Inside a pool robot's sealed pod, the main circuit board sits right above the lithium-ion pack. One piece between them has to hold the pack down and carry the board.

- Datum: the tops of four posts, at x ±42, y ±28.
- Pack: 74 x 66 mm, 230 g, top 1 mm below the datum. A foam pad, 1.5 mm thick when free, fills that gap.
- Board: 96 x 66 mm, its underside 4.5 mm above the datum, with holes over the posts. Soldered pins stick out below it and need about 2 mm.
- Four 2.9 x 13 mm screws go down through the board into the posts.
- Wires climb past at x ±52; stay within x ±50 and y ±37.
- Load: the pack's weight doubled, 4.5 N, when the robot is turned over, plus the foam's push.
- It must not feed a fire. 50,000 a year.

Between a lithium pack and a live board the material has to put itself out, so this is PC-ABS in a V0 grade, moulded in a plain two-plate tool.

A flat plate, 93 x 65 mm and 2 mm thick, lies on the four posts and squeezes the foam from 1.5 to 1 mm. That takes up the pack's tolerance and stops it rattling. The plate stays 3.5 mm inside the limit for the wires.

At each post a round spacer brings the height to 4.5 mm and carries the board. The hole through it is 3.3 mm, so the same four screws clamp board, cover and posts: no extra fasteners.

Between plate and board 2.5 mm stays free for the soldered pins. Two low ribs, 1 mm high, run between the spacers along the long sides and stiffen the plate against the foam. They still leave 1.5 mm to the board, so no pins may lie over them.

CAD program (CadQuery, mm):

```python
"""Battery cover."""

import math
import cadquery as cq

WALL = 3.5
RIB = 1.8
DRAFT = 1
PIN_DRAFT = 0.6
SMALL, SCREW, BIG = 2.2, 2.9, 3.5  # thread-forming screws
CLEAR = {SMALL: 2.7, SCREW: 3.2, BIG: 3.9}
BOSS = {SMALL: 4.6, SCREW: 6, BIG: 7}
COVER_T = 2
POD_FLOOR = 79
BATTERY = (74, 66, 23)
PAD_FITTED = 1
BATTERY_Z = POD_FLOOR + WALL + PAD_FITTED
BATTERY_COVER_Z = BATTERY_Z + BATTERY[2] + PAD_FITTED
BOARD_Z = 112
BOARD_SCREWS = (84, 56)

BATTERY_COVER = (BOARD_SCREWS[0] + 9, BOARD_SCREWS[1] + 9, 4)

high = BOARD_Z - BATTERY_COVER_Z

width, length, corner = BATTERY_COVER
plate = cq.Sketch().rect(width, length).vertices().fillet(corner)
cover = cq.Workplane("XY").placeSketch(plate).extrude(COVER_T, taper=DRAFT)

# they carry the main board
bosses = (
    cq.Workplane("XY", origin=(0, 0, COVER_T))
    .rarray(*BOARD_SCREWS, 2, 2)
    .circle((BOSS[SCREW] + 0.6) / 2)
    .extrude(high - COVER_T, taper=DRAFT)
)

ribs = (
    cq.Workplane("XY", origin=(0, 0, COVER_T))
    .pushPoints([(0, -BOARD_SCREWS[1] / 2), (0, BOARD_SCREWS[1] / 2)])
    .rect(BOARD_SCREWS[0] - 5, RIB)
    .extrude(high - 1.5 - COVER_T, taper=DRAFT)
)

# screw holes, narrowing from the boss tops down to the outer face
hole_top = (CLEAR[SCREW] + 0.1) / 2
hole_bottom = hole_top - high * math.tan(math.radians(PIN_DRAFT))
holes = (
    cq.Workplane("XY")
    .rarray(*BOARD_SCREWS, 2, 2)
    .circle(hole_bottom)
    .extrude(high, taper=-PIN_DRAFT)
)

result = cover.union(bosses).union(ribs).cut(holes)
```
